Behind a robot's tilting monitor, this hood covers the tilt drive and pans with it, 60 degrees each way, about an upright axis 29 mm ahead of the tilt axis. From the tilt axis, the drive's yoke reaches 40 mm back and 28 mm up, with M4 threads in its back 22 mm to each side at axis height. A front cover meets the hood in the upright plane through the axis, with M3 inserts 56 mm to each side, 26 mm below. An 11 mm spacer leaves at each side, and on the left a spring leg swings within 15.2 mm. Head arms begin 74 mm to each side. With the head fully back, its cover comes down to 59 mm above the axis, and the lower edge of its mounting plate, between the arms, to 50 mm; a finger needs 25 mm there. Ridges on the chest, 45 mm below the axis, begin 92 mm to each side of the pan axis. Between them, 51 mm below the tilt axis, the chest has a 142 mm round opening about the pan axis, which a 150 mm lid, shared by the hood and the front cover, closes. We make 150 a year; patients can reach it.

The hood must wrap a boxy drive closely, since fingers need the space above it and the chest's ridges limit the space round it. Its deep screw tubes would be awkward to mould or form, so it is printed in PA12 powder, 2.5 mm thick, and painted.

- **Top:** 34 mm above the axis. That clears the yoke by 3.5 mm inside and leaves the finger its 25 mm under the head's cover. Under the head's mounting plate it leaves only 16 mm, 9 mm too little, and the yoke keeps the hood from going that much lower. So the plate's designer is asked to cut its lower edge back by 10 mm across the hood's 146 mm width, between the arms. With the head fully back, that raises the edge by 9 mm, to 59 mm above the axis, and the finger has its 25 mm there too. Under an uncut plate a finger can be crushed, so the hood is fitted only with the cut one.
- **Back:** its inside lies on the yoke's rear face, where two M4 screws hold it.
- **Rear corners:** a 36 mm radius. They swing 88 mm from the pan axis, inside the ridges. With a 20 mm radius they would reach 94 mm and pass over them.
- **Joint to the front cover:** two 11 mm tubes run forward through the hood. Their M3 screws sit at the bottom, on 3 mm of plastic, so short 8 mm screws do.
- **Sides:** half-round openings at the tilt axis, of 6.5 mm radius on the right and 16 on the left for the spring leg. The hood can come off backward with the shaft in place.

CAD program (OpenSCAD, mm):

```openscad
// Neck back.

$fn = 96;
eps = 0.01;

SIDES = [-1, 1];
CLEAR_3 = 3.4;
CLEAR_4 = 4.5;

PAN_Y = 128;
TILT_Y = 157;
TILT_Z = 1356;
YOKE_LEG = 14;
YOKE_BACK = 40;
YOKE_TOP = 28;
COIL_D = 24;
NECK_D = 150;
NECK_Z = 1307;
NECK_RIM = 7;
NECK_W = 146;
NECK_WALL = 2.5;
NECK_SCREWS = [for (i = SIDES) [i * 22, 0]];
NECK_BOSSES = [for (i = SIDES) [i * 56, -26]];
NECK_RIM_TAIL = 40;
HOOD_CORNER = 36;  // the hood's rear corners swing inside the chest's ridges
HOOD_ROUND = 6;

low = NECK_Z - TILT_Z;
back = YOKE_BACK + NECK_WALL;

// A hole forward from the hood's back, at x and z.
module bore(place, d, depth) {
    translate([place[0], back + eps, place[1]])
        rotate([90, 0, 0])
            cylinder(d = d, h = depth + eps);
}

// The hood's section, y across and z up.
module hood_side(inset) {
    front = -NECK_WALL - 1;
    bottom = low + NECK_RIM - NECK_WALL - 2 * inset;
    hull() {
        translate([front + inset, bottom])
            square([back - front - 2 * inset, -bottom]);
        for (y = [front + HOOD_ROUND, back - HOOD_ROUND])
            translate([y, YOKE_TOP])
                circle(HOOD_ROUND - inset);
    }
}

// The neck's turning lid and the hood over the yoke, about the tilt axis.
module neck_form(inset) {
    intersection() {
        rotate([90, 0, 90])
            linear_extrude(NECK_W - 2 * inset, center = true)
                hood_side(inset);
        translate([0, back - 60, 0])
            linear_extrude(2 * (10 - low), center = true)
                offset(r = HOOD_CORNER - inset, $fn = 192)
                    square([NECK_W + 1 - 2 * HOOD_CORNER, 121 - 2 * HOOD_CORNER], center = true);
    }
    translate([0, PAN_Y - TILT_Y, low - inset])
        cylinder(r = NECK_D / 2 - inset, h = NECK_RIM, $fn = 288);
}

// They end in the hood's wall.
module rear_bosses() {
    intersection() {
        for (p = NECK_BOSSES)
            translate([p[0], YOKE_BACK - 1, p[1]])
                rotate([90, 0, 0])
                    cylinder(r = 5.5, h = YOKE_BACK);
        neck_form(NECK_WALL / 2);
    }
}

module neck_shell() {
    difference() {
        neck_form(0);
        neck_form(NECK_WALL);
        // under the hood, the lid's rim ends square and at its full thickness
        for (i = SIDES)
            translate([i * (NECK_D + NECK_RIM_TAIL) / 2, NECK_D / 2 - YOKE_LEG, low - NECK_WALL])
                linear_extrude(NECK_RIM)
                    square(NECK_D, center = true);
    }
}

difference() {
    intersection() {
        union() {
            neck_shell();
            rear_bosses();
        }
        translate([-NECK_D, 0, -NECK_D])
            cube(2 * NECK_D);
    }

    rotate([0, 90, 0]) {
        cylinder(r = 6.5, h = 2 * NECK_W, center = true);
        cylinder(r = COIL_D / 2 + 4, h = NECK_W);  // for the balance spring's leg
    }

    for (p = NECK_SCREWS)
        bore(p, CLEAR_4, 2 * NECK_WALL);
    for (p = NECK_BOSSES) {
        bore(p, CLEAR_3, back + eps);
        bore(p, 7, back - 3);
    }
}
```
